In a rope-driven lift, this piece holds a rope sheave on the side of a square aluminium tube with a 7 mm wall. The sheave is 60 mm across and 10 mm wide, turns on an 8 mm hardened pin 24 mm long whose axis lies level, 3 mm outside the wall's face, and reaches through a window that may be cut in the wall; a 3 mm rope leaves it downward on both sides with 600 N in each run, and must not jump off when slack. A guide carriage passes 15 mm to one side of the sheave's middle plane, the tube ends 55 mm above the pin, and 200 pieces are needed a year.

The two rope runs pull the pin down with 1200 N, along the wall. Two screws alone would take that in shear and could creep. So the fork has a 6 mm tongue, 72 x 25 mm, that sits in the wall's window and bears on its lower edge: 1200 N on 16 x 6 mm is 12.5 MPa. Two M5 screws, 86 mm apart and sunk, only keep it on the face.

A slot of 64 x 11 mm runs right through. It leaves 0.5 mm beside the sheave and 2 mm at each end. The rope is 3 mm thick, so it can't leave the groove when slack.

The cheeks are 7 mm thick and hold the pin at both ends, with about 11 MPa in the holes. Both are reamed in one pass to 7.98 mm, so the pin sits square and tight. The fork is milled from 6061 flat bar, 100 x 25 mm, and stands 13 mm off the wall.

CAD program (CadQuery, mm):

```python
"""Sheave block. A fork that holds the sheave's pin at both ends. Its tongue bears in the window in the tube's wall, and the ends of its slot keep the rope in the groove.
The origin lies on the wall's outer face, level with the pin; x runs up the tube and z out of the wall. MIDDLE is the tube's width, and SHEAVE_Y the pin's distance from the tube's middle."""

import cadquery as cq

MIDDLE = 150
SHEAVE_Y = 78
SHEAVE_PIN_D = 8
FORK_W, FORK_L, FORK_H, FORK_SLOT, FORK_TONGUE = 25, 100, 13, (64, 11), (72, 6)
PIN_PRESS = 0.02
CLEAR = {3: 3.4, 4: 4.5, 5: 5.5, 6: 6.6, 8: 9, 10: 11, 12: 13.5}
SOCKET = {3: 6.5, 4: 8.2, 5: 9.5, 6: 11, 8: 15}

SHEAVE_BLOCK_SCREWS = [(-(FORK_L / 2 - 7), 0), (FORK_L / 2 - 7, 0)]
SHEAVE_PIN = (0, FORK_W / 2, SHEAVE_Y - MIDDLE / 2)

tongue = cq.Workplane("XY").rect(FORK_TONGUE[0], FORK_W).extrude(-FORK_TONGUE[1]).edges("|Z").fillet(4.5)
slot = (
    cq.Workplane("XY", origin=(0, 0, -FORK_TONGUE[1]))
    .rect(*FORK_SLOT)
    .extrude(FORK_H + FORK_TONGUE[1])
    .edges("|Z")
    .fillet(3)
)
pin = cq.Workplane("XZ", origin=SHEAVE_PIN).circle((SHEAVE_PIN_D - PIN_PRESS) / 2).extrude(FORK_W)

fork = (
    cq.Workplane("XY")
    .box(FORK_L, FORK_W, FORK_H, centered=(True, True, False))
    .union(tongue)
    .cut(slot)
    .cut(pin)
    .faces(">Z")
    .workplane(origin=(0, 0, FORK_H))
    .pushPoints(SHEAVE_BLOCK_SCREWS)
    .cboreHole(CLEAR[5], SOCKET[5], 5.5)
)

result = fork
```
